On a servo motor's rear face we mount an encoder board under a cap. Design the plate that carries both. Zero is the motor's axis at that face; y points back.

- Motor: 42 mm square, its corners bevelled 4 mm at 45°, M3 threads 4.5 deep at ±15.5, ±15.5. Its leads leave through a 9 × 3.5 mm grommet at (11, −7). An 8 mm magnet holder turns on the axis.
- Board: underside at 7 mm; M2 screws, 6 long, at (±7, −15), (2, 21) and (0, 34). The last one earths the motor.
- Two M8 sockets soldered to the board at (±11, 34) face down. Their collars stand 3 mm below it and need an earthed seat.
- Cap: 44.5 × 65 mm outside, 40.5 × 61 mm inside with 5 mm corners, centred at y 10.25, lower edge at 2.5 mm. Its M1.6 threads are at x ±20.25, y −20.25 and 40.75.

The robot carries it, so keep it light. 300 a year.

Aluminium is light and conducts, so the plate can earth the board and the sockets. At 300 a year I mill it from 6061 and anodise it black. The earth boss, socket seats and countersinks must stay bare.

The plate is 2.5 mm thick and matches the cap's outline, so it overhangs the motor at the back and leaves the sockets free below. A step 1.5 mm high fits inside the cap with 0.1 mm of play a side and locates it. Its top, at 4 mm, is also the seat for the socket collars.

Four 5 mm bosses rise to 7 mm and carry the board on M2 threads. The M3 screws are countersunk into the step, so nothing stands up under the board.

An 11 mm hole clears the magnet holder by 1.5 mm all round. A slot fits the leads' grommet, the sockets pass through 8.4 mm holes, and four 1.8 mm holes take the cap's screws from below.

The model, in OpenSCAD:

```openscad
// Cap base.

$fn = 96;
eps = 0.01;

z_base = 434.5;
z_cap = 437;
corners = [[1, 1], [-1, 1], [-1, -1], [1, -1]];
clearance_hole_m1_6 = 1.8;
clearance_hole_m3 = 3.4;
motor_holes = 31;
motor_screws = [for (c = corners) c * motor_holes / 2];
cap_width = 44.5;
cap_depth = 65;
cap_corner = 2;
cap_y = (cap_depth - cap_width) / 2;  // it overhangs the motor at the back
cap_wall = 2;
room_corner = 5;
room_width = cap_width - 2 * cap_wall;
room_depth = cap_depth - 2 * cap_wall;
cap_screw_inset = 2;
cap_screws = [for (c = corners) [
    c.x * (cap_width / 2 - cap_screw_inset),
    cap_y + c.y * (cap_depth / 2 - cap_screw_inset)
]];
base_thickness = z_cap - z_base;
base_bore = 11;
base_step = 1.5;
base_step_play = 0.1;
countersink_d = 6.72;
lead_x = 11;
lead_y = -7;
lead_slot = [9, 3.5];
boss_d = 5;
boss_height = 4.5;
board_holes = [[-7, -15], [7, -15], [2, 21]];
socket_y = 34;
socket_hole_d = 8.4;
sockets = [[lead_x, socket_y], [-lead_x, socket_y]];
earth_hole = [0, socket_y];
bosses = concat(board_holes, [earth_hole]);

module rounded_rectangle(width, depth, r) {
    offset(r = r)
        square([width - 2 * r, depth - 2 * r], center = true);
}

module lead_slot_sketch() {
    translate([lead_x, lead_y])
        hull()
            for (side = [-1, 1])
                translate([side * (lead_slot.x - lead_slot.y) / 2, 0])
                    circle(d = lead_slot.y);
}

module hole(d) {
    translate([0, 0, -eps])
        cylinder(d = d, h = base_thickness + boss_height + 2 * eps);
}

// 90 degree countersink, its rim at z = 0
module countersink(hole_d, sink_d) {
    depth = (sink_d - hole_d) / 2;
    translate([0, 0, -depth])
        cylinder(r1 = hole_d / 2, r2 = sink_d / 2 + eps, h = depth + eps);
}

difference() {
    union() {
        translate([0, cap_y, 0]) {
            linear_extrude(base_thickness)
                rounded_rectangle(cap_width, cap_depth, cap_corner);
            linear_extrude(base_thickness + base_step)  // locates the cap
                rounded_rectangle(room_width - 2 * base_step_play, room_depth - 2 * base_step_play, room_corner);
        }
        for (p = bosses)
            translate(p)
                cylinder(d = boss_d, h = base_thickness + boss_height);
    }
    for (p = bosses)
        translate(p)
            hole(2);  // M2
    for (p = sockets)
        translate(p)
            hole(socket_hole_d);
    hole(base_bore);
    for (p = cap_screws)
        translate(p)
            hole(clearance_hole_m1_6);
    for (p = motor_screws)
        translate(p) {
            hole(clearance_hole_m3);
            translate([0, 0, base_thickness + base_step])
                countersink(clearance_hole_m3, countersink_d);
        }
    translate([0, 0, -eps])
        linear_extrude(base_thickness + base_step + 2 * eps)
            lead_slot_sketch();
}
```
